- Fits a bought air gripper to a robot's tool flange, centred and always at the same angle.
- Datum: tool axis; z = 0 on the flange's face, gripper at positive z.
- Flange: 43 mm across, 6 mm thick; 8 mm pilot bore; four M5 threads on a 31.5 mm circle at 45°, 135°, 225° and 315°; a 5 mm pin hole on that circle at 0°.
- Gripper: base 64 × 32 mm, long side along x; four M3 screws from its far side at (±26, ±11.5). At (24, 0) it has a 3 mm round hole and at (−24, 0) a slot, both 4 mm deep.
- Load: 2 kg with gripper, handled briskly.
- Splashes. 300 a year.
- Keep it light and thin, as it counts against the payload.

The two hole patterns hardly overlap, so a flat plate can take both. It is milled from 6061 in two set-ups and anodised.

The outline is 64 × 44 mm: as long as the gripper, and just wider than the flange. Seven millimetres is enough to sink the M5 heads flush under the gripper with about 4 mm of plate below the countersink, and a 12 mm screw then enters the flange by 5 mm.

A 7.96 mm boss, 2 mm high and cut from the same plate, centres the adapter in the flange. A 5 mm pin, bonded into a 5.02 mm hole, sets its angle.

On the other face two 3 mm dowels do the same for the gripper. One enters its round hole, the other its slot, so the spacing needs no tight tolerance. The four M3 threads go through. Corners have a 6 mm radius and the edges are broken 0.4 mm for the user's hands.

The model, in CadQuery:

```python
"""Gripper adapter."""

import cadquery as cq

CLEAR = {2.5: 2.9, 3: 3.4, 4: 4.5, 5: 5.5}
SINK = {3: 6.72, 4: 8.96, 5: 11.2}  # ISO 10642
LEAD_IN = 0.4
PLAY = 0.04
BOND_GAP = 0.02  # for the retaining compound round the dowels
EDGE_BREAK = 0.4
DOWEL = 3
FLANGE_CIRCLE = 31.5
FLANGE_BORE = 8
FLANGE_PIN = 5
ADAPTER_LONG, ADAPTER_WIDE, ADAPTER_THICK, ADAPTER_CORNER, ADAPTER_PILOT = 64, 44, 7, 6, 2
GRIPPER_SCREWS = [(x * 26, y * 11.5) for x in (1, -1) for y in (1, -1)]
GRIPPER_DOWELS = [(24, 0), (-24, 0)]
PIN_PLACE = (FLANGE_CIRCLE / 2, 0)

adapter = (
    cq.Workplane("XY")
    .box(ADAPTER_LONG, ADAPTER_WIDE, ADAPTER_THICK, centered=(True, True, False))
    .edges("|Z")
    .fillet(ADAPTER_CORNER)
    .faces("<Z or >Z")
    .edges()
    .chamfer(EDGE_BREAK)
)

adapter = (
    adapter.faces("<Z")
    .workplane(origin=(0, 0, 0))
    .circle((FLANGE_BORE - PLAY) / 2)
    .extrude(ADAPTER_PILOT)
    .faces("<Z")
    .edges()
    .chamfer(LEAD_IN)
)

adapter = (
    adapter.faces(">Z")
    .workplane(origin=(0, 0, 0))
    .polarArray(FLANGE_CIRCLE / 2, 45, 360, 4)
    .cskHole(CLEAR[5], SINK[5], 90)
    .pushPoints(GRIPPER_SCREWS)
    .hole(3)
    .pushPoints([PIN_PLACE])
    .hole(FLANGE_PIN + BOND_GAP)
    .pushPoints(GRIPPER_DOWELS)
    .hole(DOWEL + BOND_GAP)
)

result = adapter
```
